- Fixes one end of a thin steel dust strip in the top of a linear module.
- Datum: the landing's surface, midway between its two M2.5 threads, which are 9 apart across the strip and 6.5 deep; mm.
- Strip end: 17 wide, 0.15 thick, with matching holes. It runs inward and starts to bend upward 3.85 from the threads' line.
- Pocket: 18 wide. Its outer wall is 4 from the threads' line, with 2 mm corner radii; it is open inward. The module's top lies 2.5 above the landing.
- Screw heads must not stand above the clamp.
- Strip pull: up to about 50 N.
- Quantity 1,500 a year; dry, dusty air.

A small flat bar is enough: S355 plate, laser-cut, then drilled and countersunk in a jig, and zinc plated. A stamping die would not pay at 1,500 a year.

The plate is 2.5 mm thick. The 90° countersinks for M2.5 open to 5.6 mm and go 1.35 mm deep, so the heads lie flush and 1.15 mm of straight hole is left below them. On top of the strip the clamp ends 0.15 mm above the module's surface.

It is 17 mm wide, like the strip's end, and so clears the pocket by 0.5 mm each side. At 7.4 mm long it stays 0.3 mm off the outer wall and ends 0.15 mm before the strip's bend, so it does not press on the bend. The corners have the pocket's 2 mm radius.

The screws also pass through the strip, so it cannot slip out under the 50 N pull.

CAD program (CadQuery, mm):

```python
"""End clamp. The origin is the middle of its underside, which lies on the strip, 0.15 above the brief's datum."""

import cadquery as cq

TAB_W = 17
CLAMP_L, CLAMP_T, CLAMP_R = 7.4, 2.5, 2
END_CLAMP_X = 4.5
CLEAR = {2.5: 2.9, 3: 3.4, 4: 4.5}
SINK_RATIO = 2.24


def both(v):
    return (-v, v)


width = TAB_W
screw_x = END_CLAMP_X

result = (
    cq.Workplane("XY")
    .rect(width, CLAMP_L)
    .extrude(CLAMP_T)
    .edges("|Z")
    .fillet(CLAMP_R)
    .faces(">Z")
    .workplane(origin=(0, 0, 0))
    .pushPoints([(x, 0) for x in both(screw_x)])
    .cskHole(CLEAR[2.5], SINK_RATIO * 2.5, 90)
)
```
